A round drum on a robot's elbow holds the plugs of its cable harness. It needs a lid.

- The drum's face is 152 mm across. Its mouth has a machined recess, 132 mm across and 4 deep.
- Six M4 threads, 10 deep, lie on a 142 mm circle.
- The plugs inside come to 24 mm below the face.
- Spatter and dust must stay out; liquid gasket is allowed.
- The lid is on the arm's outer side and may brush against fixtures, so nothing should stand out sharply.
- Technicians remove it to reach the plugs, and it must go back centred.
- Yearly number: 400.

Everything about this lid is round, so it is turned from 6061-T6 bar and then drilled. A spigot 131.9 mm across and 3 long drops into the 132 mm recess and centres the lid before any screw is in. It stops 1 mm short of the recess floor, so the outer face seats on the gasket, and the plugs keep 21 mm.

The outside matches the drum's 152 mm. From 5 mm above the joint, the edge slopes in to a flat top at 10 mm, so a fixture slides off it.

Six screws sit on that slope. With 3 mm of metal under the heads, their tops would be about level with the bevel at the screw circle. But the bevel goes on falling outward, so the outer edge of each head would stand about 1.4 mm proud of it, where a fixture can catch. The 8 mm counterbores therefore go 8.5 mm below the flat top: the heads lie below the bevel all round, with 1.5 mm of metal under them and 8.5 mm of an M4 × 10 screw in the 10 mm threads. The disc is solid and weighs about 0.56 kg.

The model, in OpenSCAD:

```openscad
/* Junction lid. */

$fn = 96;
eps = 0.01;

CLEAR_4 = 4.5;  // clearance hole for M4

JUNCTION_R = 76;
JUNCTION_WALL = 11;
JUNCTION_LID = 8;
JUNCTION_PILOT = 2 * (JUNCTION_R - JUNCTION_WALL) + 2;

LID_FLOOR = -3;
LID_TOP = JUNCTION_LID + 2;
LID_CHAMFER = 0.5;
SPIGOT_R = JUNCTION_PILOT / 2 - 0.05;

// Profile of (radius, height)
LID = [
    [0, LID_FLOOR],
    [SPIGOT_R - LID_CHAMFER, LID_FLOOR],
    [SPIGOT_R, LID_FLOOR + LID_CHAMFER],
    [SPIGOT_R, 0],
    [JUNCTION_R - LID_CHAMFER, 0],
    [JUNCTION_R, LID_CHAMFER],
    [JUNCTION_R, JUNCTION_LID - 3],
    [JUNCTION_R - 12, LID_TOP],
    [0, LID_TOP]
];

// The counterbores sink the heads below the bevel even at their outer edges
LID_HOLES_PCD = 2 * JUNCTION_R - 10;
LID_HOLES_COUNT = 6;
LID_HOLES_FIRST = 15;
SUNK_D = 8;
SUNK_DEPTH = 8.5;

// Points on a bolt circle.
module circle_of(pcd, count, first = 0) {
    for (k = [0 : count - 1])
        rotate([0, 0, first + k * 360 / count])
            translate([pcd / 2, 0, 0])
                children();
}

// A counterbored through hole, down from z = 0.
module counterbored_hole(d, depth, sunk_d, sunk_depth) {
    translate([0, 0, -depth - eps])
        cylinder(d = d, h = depth + 2 * eps);
    translate([0, 0, -sunk_depth])
        cylinder(d = sunk_d, h = sunk_depth + eps);
}

difference() {
    rotate_extrude($fn = 360)
        polygon(LID);

    translate([0, 0, LID_TOP])
        circle_of(LID_HOLES_PCD, LID_HOLES_COUNT, LID_HOLES_FIRST)
            counterbored_hole(CLEAR_4, LID_TOP, SUNK_D, SUNK_DEPTH);
}
```
